The battery of a mobile robot rides on a removable floor plate, held down by two straps. A part between plate and battery must keep it from sliding forward or back.

Datum: centre of the plate's top face; x across, y forward.

- Battery: 276 mm in x, 124 in y, 195 high, 11.8 kg, edges rounded to 4 mm.
- The plate has M5 threads at (±153, ±40). The straps' feet, 2 mm thick and 30 mm wide, are screwed down there, on top of this part.
- The straps hold the battery in x and z.
- Hardest braking: 3.8 m/s2.
- The plate passes up through an opening in the belly, so stay within 130 mm in y.
- Damp air, some road dirt. 100 a year.

Braking pushes with 11.8 x 3.8 = 45 N, so a thin tray is enough. I cut it from 1.5 mm steel, fold up two sides and zinc-plate it against the damp.

The inside is 125 mm wide, 1 mm more than the battery, so it drops in and can travel by no more than that. The sides stand 24 mm high. Even if the whole 45 N acts at the top edge over the battery's length, the bend sees 45 x 24 / 103 = 10 MPa. The inner bend radius is 1.5 mm, well inside the battery's 4 mm edges, so the battery lies flat. Outside it measures 128 mm and passes the opening.

The tray is 324 mm long. Its ends run out under the feet of the straps, with four 5.5 mm holes, so the strap screws clamp it too and it needs no screws of its own.

CAD program (CadQuery, mm):

```python
"""Battery pan. The origin is the centre of its floor's upper face, 1.5 mm above the plate's top face."""

import cadquery as cq

BATTERY = (276, 124, 195)
PAN_SHEET = 1.5
STRAP_Y = 40
STRAP_X = 153
STRAP_END = 162
CLEAR = {2: 2.4, 2.5: 2.9, 3: 3.4, 4: 4.5, 5: 5.5, 6: 6.6, 8: 9}
PAN_WIDTH = BATTERY[1] + 2 * 0.5
PAN_HEIGHT = 24


def make_battery_pan():
    inside = (
        cq.Workplane("XY")
        .box(2 * STRAP_END, PAN_WIDTH, PAN_HEIGHT, centered=(True, True, False))
        .edges("|X and <Z")
        .fillet(PAN_SHEET)
    )
    return (
        cq.Workplane("XY", origin=(0, 0, -PAN_SHEET))
        .box(2 * STRAP_END, PAN_WIDTH + 2 * PAN_SHEET, PAN_HEIGHT + PAN_SHEET, centered=(True, True, False))
        .edges("|X and <Z")
        .fillet(2 * PAN_SHEET)
        .cut(inside)
        .faces("<Z")
        .workplane(origin=(0, 0, 0))
        .rarray(2 * STRAP_X, 2 * STRAP_Y, 2, 2)
        .hole(CLEAR[5])
    )


result = make_battery_pan()
```
